- A safety stop: if a drive shaft loses its location at the front, this part keeps it from creeping forward through its rear bearing.
- Shaft: 17.46 mm in diameter, turning at up to 3,750 rpm in oil mist at up to 130 °C. It is hollow, with a 10 mm bore.
- Fixing point: a 6 x 22 mm hardened pin pressed straight through the shaft, 12 mm from its rear end.
- The bearing housing's rear face lies 6.2 to 7 mm ahead of the pin's axis when cold. The housing is aluminium, and the steel shaft is located in it 350 mm further forward. Keep at least 1 mm clear of the rear face in normal running.
- The tunnel round the part is 27 mm in diameter and reaches 10 mm behind the pin's axis.
- It carries no torque, and no thrust in normal running.
- One per engine head, 50,000 a year.

With no load in normal running, the part can be a plain ring, so I press it from sintered steel, drill it across and grind the bore.

The bore is 17.5 mm, a sliding fit on the shaft. The outside is 24 mm: that covers the 22 mm pin with 1 mm to spare at each end, and turns clear of the 27 mm tunnel by 1.5 mm all round.

A width of 9 mm puts the front face 4.5 mm ahead of the pin, 1.7 to 2.5 mm short of the housing when cold. At 130 °C the aluminium outgrows the steel by about 0.4 mm (350 mm x 110 °C x 0.00001), which leaves 1.3 mm, so it never rubs unless the shaft has moved. A width of 10 mm would leave only 0.8 mm when hot, 0.2 mm less than asked.

The pin hole is 6.1 mm, a plain drilled clearance. The pin's press fit in the shaft holds the pin, and the pin holds the ring. A press fit in the ring as well, with the hole 0.03 mm under the pin's size, won't do. A drill can't hold such a size, and the pin would stretch the hole by up to 0.5% (0.03 / 6), where sintered steel yields at about 0.3%, so the thin walls beside it could crack.

This width and hole leave 1.45 mm of metal either side of the hole ((9 - 6.1) / 2). That will do: the ring carries no load in normal running, and if the shaft creeps forward, the pin pushes the thin front wall against the housing, which backs it.

The part in CadQuery (millimetres):

```python
"""Rear collar."""

import cadquery as cq

PIN_PLAY = 0.1  # the pin is a press fit in the shaft only
SHAFT_D = 17.5
CROSS_PIN_D = 6
HUB_D = 24
COLLAR_W = 9  # keeps clear of the housing when hot

cross_hole = cq.Workplane("YZ").circle((CROSS_PIN_D + PIN_PLAY) / 2).extrude(20, both=True)

collar = (
    cq.Workplane("XZ")
    .circle(HUB_D / 2)
    .circle(SHAFT_D / 2)
    .extrude(COLLAR_W / 2, both=True)
    .cut(cross_hole)
)

result = collar
```
